The rear of our wooden toy car has two upright frames that are screwed only at their feet. Give them a wing that ties their tops together and gives the car its racing look.

Take the point midway between the frame seats as datum. The seats lie 24 mm to each side and tilt nose down by 3°. Each carries a tenon 10 mm long, 2.5 mm thick and 2.1 mm high, slit down to 5 mm below the seat for a 2 × 7 mm tapping screw with a 5.6 mm washer head.

The wheels' outer faces are 51.2 mm off centre, and they should take side knocks before the wing does. The front panel begins about 42 mm ahead of the datum at its corners. A child may lean on the middle with 80 N. Frames must stay square while an axle is pressed through them during the build. The yearly need is 20,000.

Since the frames need a tie across their tops, one flat sheet on both tenons does it with two screws. I use laser-cut plywood, 2.5 mm thick: 0.4 mm more than the tenon height, so the screw heads pull the wing down on its seats.

The span is 99 mm, which keeps each tip 1.7 mm inside the wheel's outer face. The front point ends 40 mm ahead of the seats, short of the front panel.

Two swept windows and three slots in each tip give it the look of a racing wing. Between the windows a solid band 42.5 mm long is left on the centre line. Taking that band alone, 80 N in the middle of the 48 mm span gives 80 × 48 / 4 over 42.5 × 2.5² / 6, about 22 MPa, to be confirmed on the chosen ply. The face grain must run across the car: laid fore and aft, it would leave the thin core to carry nearly all of the load. The band narrows to some 19 mm at the mortises, which cut out 10 mm of it and leave 6 to 9 mm of wood, but there is little bending there: 40 N × 1.3 mm over 9 × 2.5² / 6, about 6 MPa. Outline corners are rounded by 0.6 mm.

The part in build123d (millimetres):

```python
"""Wing."""

from build123d import *

PLY = 2.5
FRAME_Y = 24  # middle of each side frame
SIDES = (-1, 1)  # right, left
TENON_W = 10
JOINT_PLAY = 0.15
CORNER_R = 0.6
WING_OUTLINE = [(40, 0), (26.5, 30), (26.5, 40.5), (12, 49.5), (-26, 49.5), (-29, 46.5), (-29, 40.5), (-19.5, 31.5), (-29, 0)]
WING_WINDOW_Y = FRAME_Y + PLY / 2
WING_FRONT_WINDOW = [(33, 0), (17.5, WING_WINDOW_Y), (10, WING_WINDOW_Y), (25.5, 0)]
WING_REAR_WINDOW = [(-17, 0), (-6.5, WING_WINDOW_Y), (-14.5, WING_WINDOW_Y), (-25.5, 0)]
WING_SLOT = [(-24, 44.2), (-10, 36.8), (-2, 36.8), (-16, 44.2)]
WING_SLOTS, WING_SLOT_PITCH = 3, 13


def both_halves(half):
    """A whole outline from its left half; points on the centre line stand once."""
    return half + [(x, -y) for x, y in reversed(half) if y]


def outline(points, radius=0):
    """A flat figure through the points, its corners rounded."""
    with BuildSketch() as figure:
        with BuildLine():
            Polyline(points, close=True)
        make_face()
        if radius:
            fillet(figure.vertices(), radius)
    return figure.sketch


def mortise(length=TENON_W):
    with BuildSketch() as hole:
        Rectangle(length + JOINT_PLAY, PLY + JOINT_PLAY)
    return hole.sketch


with BuildPart() as wing:
    with BuildSketch():
        add(outline(both_halves(WING_OUTLINE), CORNER_R))
        for window in (WING_FRONT_WINDOW, WING_REAR_WINDOW):
            add(outline(both_halves(window)), mode=Mode.SUBTRACT)
        with Locations(*[(k * WING_SLOT_PITCH, 0) for k in range(WING_SLOTS)]):
            for side in SIDES:
                add(outline([(x, side * y) for x, y in WING_SLOT]), mode=Mode.SUBTRACT)
        with Locations(*[(0, side * FRAME_Y) for side in SIDES]):
            add(mortise(), mode=Mode.SUBTRACT)
    extrude(amount=PLY)

result = wing.part
```
